- A middle step in a servo's reduction, loose on a 1.4 mm brass shaft that turns slowly with the output.
- Heights from the seat under it, a ring 3.0 to 4.8 mm across, cut off 0.8 mm from the axis on the input's side.
- Input: pinion of 9 teeth, module 0.25, shift +0.6, tips 2.96 mm, from -0.35 to 1.35, on top of its own wheel of 9.9 mm over the tips. Reduction 4.33.
- Output: wheel of 31 teeth, module 0.3, shift -0.4, tips 9.7 mm, from 1.35 to 3.55. Reduction 3.44.
- Both are on one axis, 6.0 mm away; pressure angle 25°.
- The output gear's underside is at 3.9. When a horn is pushed on, that gear sinks; this one must then catch it and pass the push to the seat, yet run free otherwise.
- Housing bore round the input mesh: 10.4 mm.
- Torque 17 mN m at stall, about 1,300 rpm unloaded, greased.
- Make 500,000 a year.

Height settles the double job. At 3.7 mm the gear stops 0.2 mm short of the output gear: free in normal running, and a solid column when a horn is pushed on.

The reductions call for a wheel of 39 teeth and a pinion of 9, in one moulding. PA6 fills the fine teeth; the wheel's tooth force at stall is 17 / 4.9 = 3.5 N on a 1.0 mm width.

The wheel is 10.06 mm over the tips, 0.17 mm inside the housing, and its top lies 0.35 mm under the wheel it drives. The pinion is 3.49 mm over the tips, shifted out by 0.4 to thicken its teeth.

The bore is 1.44 mm, a running fit, with a lead-in below to find the shaft. Three gate dimples in the underside, 0.3 mm deep, keep the stubs off the wheel below.

The part in FreeCAD (millimetres):

```python
"""Second gear."""

from math import acos, cos, pi, radians, sin, tan

import FreeCAD as App
import Part
from FreeCAD import Vector

DECK_TOP = 15.8  # top of the housing's deck, in the servo's own heights; this gear's seat rises 1.45 from it
BORE_PLAY = 0.04
LEAD_IN = 0.3
STAGES = [(0.2, 9, 48, 0.5), (0.25, 9, 39, 0.6), (0.3, 9, 31, 0.4), (0.4, 7, 23, 0.3)]
TIPS = [(2.34, 9.9), (2.96, 10.06), (3.49, 9.7), (3.77, 9.74)]
FEET = [(1.56, 9.13), (2.0, 9.15), (2.45, 8.66), (2.52, 8.49)]
PRESSURE_ANGLE, BACKLASH = 25, 0.03
FACES = [0.8, 1.0, 2.2, 4.5]
DECK_GAP = 0.3
WHEEL_GAP = 0.35
GEAR_1_Z, GEAR_2_Z, GEAR_3_Z, OUTPUT_Z = (DECK_TOP + DECK_GAP + WHEEL_GAP * k + sum(FACES[:k]) for k in range(4))
GEAR_2_FLOAT = 0.2  # a hard push on the horn closes it, and then goes through this gear into the deck
GATES, GATE_CIRCLE, GATE_DIMPLE = 3, 3.45, (1.0, 0.3)  # sunk gates under each wheel: number, radius, size of a dimple
POT_SHAFT = 1.4
UP = Vector(0, 0, 1)


def lead_in_hole(diameter, depth):
    """A bore with a steep lead-in, which leaves the face round it wide."""
    lead_in = Part.makeCone(diameter / 2 + LEAD_IN * tan(radians(30)), diameter / 2, LEAD_IN)
    bore = Part.makeCylinder(diameter / 2, depth - LEAD_IN, UP * LEAD_IN)
    return lead_in.fuse(bore)


def polar(radius, angle):
    return Vector(radius * cos(angle), radius * sin(angle), 0)


def spline(points):
    curve = Part.BSplineCurve()
    curve.interpolate(points)
    return curve.toShape()


def tangent_arc(start, tangent, end):
    """An arc from start to end that leaves start along the unit vector tangent."""
    chord = end - start
    toward_middle = tangent + chord / chord.Length
    middle = start + toward_middle * (chord.Length / toward_middle.Length ** 2)
    return Part.Arc(start, middle, end).toShape()


def teeth_outline(module, teeth, shift, tip_d, foot_d, first_tooth):
    """Involute teeth with fully rounded roots; one tooth points along first_tooth."""
    pressure = radians(PRESSURE_ANGLE)
    base, tip, foot = module * teeth / 2 * cos(pressure), tip_d / 2, foot_d / 2

    def half_tooth(radius):
        roll = acos(min(base / radius, 1))
        return (pi / 2 + 2 * shift * tan(pressure) - BACKLASH / 2 / module) / teeth + tan(pressure) - pressure - (tan(roll) - roll)

    radii = [foot + (tip - foot) * (k / 7) ** 1.5 for k in range(8)]
    pitch, edges = 2 * pi / teeth, []
    for k in range(teeth):
        middle = radians(first_tooth) + k * pitch
        rising = [polar(r, middle - half_tooth(r)) for r in radii]
        falling = [polar(r, middle + half_tooth(r)) for r in reversed(radii)]
        falling_edge = spline(falling)
        edges += [
            spline(rising),
            Part.Arc(rising[-1], polar(tip, middle), falling[0]).toShape(),
            falling_edge,
            tangent_arc(
                falling[-1],
                falling_edge.tangentAt(falling_edge.LastParameter),
                polar(foot, middle + pitch - half_tooth(foot)),
            ),
        ]
    return Part.Face(Part.Wire(edges))


def pinion_outline(stage, toward):
    """A stage's pinion, with a tooth toward its wheel."""
    module, teeth, _, shift = STAGES[stage]
    return teeth_outline(module, teeth, shift, TIPS[stage][0], FEET[stage][0], toward)


def wheel_outline(stage, toward):
    """A stage's wheel, with a gap toward its pinion."""
    module, _, teeth, shift = STAGES[stage]
    return teeth_outline(module, teeth, -shift, TIPS[stage][1], FEET[stage][1], toward + 180 / teeth)


def wheel_hollows():
    """What is sunk into a wheel's underside: the dimples that keep the gates' stubs clear of the wheel below."""
    return [
        Part.makeCylinder(GATE_DIMPLE[0] / 2, GATE_DIMPLE[1], polar(GATE_CIRCLE, 2 * pi * k / GATES))
        for k in range(GATES)
    ]


stage = 1
toward_pinion = 180
toward_wheel = 180
height = OUTPUT_Z - GEAR_2_FLOAT - GEAR_2_Z
shaft = POT_SHAFT

wheel = wheel_outline(stage, toward_pinion).extrude(UP * FACES[stage])
pinion = pinion_outline(stage + 1, toward_wheel).extrude(UP * height)
gear = wheel.fuse(pinion).removeSplitter()
gear = gear.cut(wheel_hollows())
gear = gear.cut(lead_in_hole(shaft + BORE_PLAY, height))

result = gear
Part.show(result)
```
